One camera must look over the whole test course from above the car. Design the upright that holds it.

Datum is the deck's top face, 464 mm above ground. An M8 bolt comes up through the deck on the upright's axis and stands 16 mm proud. A bracket at the left and right side is held by an M6 screw 60 mm up. The camera's holder sits on the top end, 1,136 mm up, with one M8 screw on the axis, and carries the camera's middle 44 mm higher. A stop button's case is held on the front by two M6 screws, 642 and 730 mm up. A 4 mm camera cable and a 3 mm button lead run along the upright.

Someone may hit the button with 150 N. Wind and braking put 10 N on the camera, which should move less than 1 mm. Outdoors, 30 a year.

The camera's steadiness sets the section, not strength.

I choose slotted aluminium profile, 40 x 40 mm, sawn to 1,136 mm. Its section has about 119,000 mm⁴, so 10 N at the camera, 1,180 mm up, moves it 10 x 1,180³ / (3 x 69,000 x 119,000) = 0.67 mm. The 30 mm profile, with about 37,600 mm⁴, would move 2.1 mm. Any give at the foot comes on top and is to be tested.

A blow of 150 N on the button, 686 mm up, gives 103 N m at the foot. That is about 17 MPa.

The profile also solves the fixings:
- Its core is tapped M8 at both ends, 22 mm deep, for the deck bolt below and the camera holder above.
- Slot nuts take the brackets and the button's case, so no side holes are needed.
- The thin leads lie in the slots. The mouths are 8.2 mm wide and would let them slip out, so cover strips for slot 8 must be pressed in over them.

A round tube would need welded feet, cross holes and cable clips for the same job.

The part in build123d (millimetres):

```python
"""Mast."""

from math import acos, sin, tan
from build123d import *

TUBE = 40
TOP_Z = 400
FRAME_TOP = TOP_Z + TUBE / 2
DECK_BOLT_X = 80
PLATE = 4
SLIM, STOUT, SLOT, CORE = 30, 40, 8.2, 6.8  # slotted profiles 30 x 30 and 40 x 40, slot 8
SLOT_FORM = {SLIM: (2.2, 8.25, 2.6, 4, 6), STOUT: (4.3, 10, 2.7, 4.8, 7.8)}  # lip, half width, side, half floor, floor
END_TAP = 22
DECK_Z = FRAME_TOP + STOUT + PLATE
DECK_W = 440
DECK_TAIL_W = 280
SIDE_X = 205
SIDE_Y = (60, 1140)
BAR_L, BAR_Z = 970, 702
BAR_TOP = BAR_Z + SLIM / 2
CAMERA_POST_X = 390
CAMERA_POST_L = 75
LIDAR_Z = 902
LIDAR_SEAT = 14
GNSS_X, WHIP_X = -240, -158
MAST_TOP = 1600
UP, DOWN, RIGHT, LEFT, AHEAD, BACK = (Vector(*v) for v in ((0, 0, 1), (0, 0, -1), (1, 0, 0), (-1, 0, 0), (0, 1, 0), (0, -1, 0)))
SIDES = (-1, 1)
ON_BASE = (Align.CENTER, Align.CENTER, Align.MIN)


def outline(corners, plane=Plane.XY):
    """A face through corners (x, y), or (x, y, r) where they are rounded."""
    if sum(a[0] * b[1] - a[1] * b[0] for a, b in zip(corners, [*corners[1:], corners[0]])) < 0:
        corners = corners[::-1]
    points, stops = [Vector(c[0], c[1]) for c in corners], []
    for k, p in enumerate(points):
        r = corners[k][2] if len(corners[k]) > 2 else 0
        u, v = (points[k - 1] - p).normalized(), (points[(k + 1) % len(points)] - p).normalized()
        half = acos(max(-1, min(1, u.dot(v)))) / 2
        stops.append((p + u * (r / tan(half)), p + (u + v).normalized() * (r / sin(half) - r), p + v * (r / tan(half))) if r else (p,))
    edges = []
    for a, b in zip(stops, [*stops[1:], stops[0]]):
        if len(a) > 1:
            edges.append(Edge.make_three_point_arc(*a))
        if (b[0] - a[-1]).length > 1e-5:
            edges.append(Edge.make_line(a[-1], b[0]))
    return plane * Face(Wire(edges))


def rod(at, along, d, length, mode=Mode.ADD):
    with Locations(Plane(origin=at, z_dir=along)):
        Cylinder(d / 2, length, align=ON_BASE, mode=mode)


def bore(at, along, d, depth):
    rod(at, along, d, depth, Mode.SUBTRACT)


def profile_corners(size):
    """The outline of a slotted aluminium profile."""
    lip, wide, side, floor_w, floor = SLOT_FORM[size]
    h = size / 2
    slot = [(floor, floor_w), (h - lip - side, wide), (h - lip, wide), (h - lip, SLOT / 2), (h, SLOT / 2)]
    face = [(x, -y) for x, y in slot[::-1]] + slot + [(h, h - 1.5), (h - 0.45, h - 0.45), (h - 1.5, h)]
    return [(x * c - y * s, x * s + y * c) for c, s in ((1, 0), (0, 1), (-1, 0), (0, -1)) for x, y in face]


def profile_voids(size):
    """The hollow corners of the larger profile."""
    if size == SLIM:
        return []
    return [[(i * x, j * y) for x, y in ((12.5, 12.5), (17.5, 12.5), (17.5, 17.5), (12.5, 17.5))] for i in SIDES for j in SIDES]


def slotted_profile(size, length, taps=(), crossings=()):
    """Along z from 0. taps: the ends whose core is tapped M8; crossings: where M8 screws pass along x."""
    with BuildPart() as part:
        extrude(outline(profile_corners(size)), length)
        for void in profile_voids(size):
            extrude(outline(void), length, mode=Mode.SUBTRACT)
        bore((0, 0, 0), UP, CORE, length)
        for end in taps:
            bore((0, 0, end * length), DOWN if end else UP, 8, END_TAP)
        for z in crossings:
            bore((-size / 2, 0, length / 2 + z), RIGHT, SLOT, size)
    return part.part


POST_L = BAR_Z - SLIM / 2 - DECK_Z
PROFILES = {
    "tail_bearer": (STOUT, DECK_TAIL_W, (), (-DECK_BOLT_X, DECK_BOLT_X)),
    "deck_bearer": (STOUT, DECK_W, (), (-SIDE_X, -DECK_BOLT_X, 0, DECK_BOLT_X, SIDE_X)),
    "side_rail": (SLIM, SIDE_Y[1] - SIDE_Y[0], (), ()),
    "portal_post": (SLIM, POST_L, (0, 1), ()),
    "rear_crossbar": (SLIM, BAR_L, (), (-DECK_BOLT_X, DECK_BOLT_X)),
    "front_crossbar": (SLIM, BAR_L, (), (-CAMERA_POST_X, GNSS_X, -SIDE_X, WHIP_X, 0, SIDE_X, CAMERA_POST_X)),
    "camera_post": (SLIM, CAMERA_POST_L, (0, 1), ()),
    "lidar_post": (SLIM, LIDAR_Z - LIDAR_SEAT - BAR_TOP, (0,), ()),
    "mast": (STOUT, MAST_TOP - DECK_Z, (0, 1), ()),
}

result = slotted_profile(*PROFILES['mast'])
```
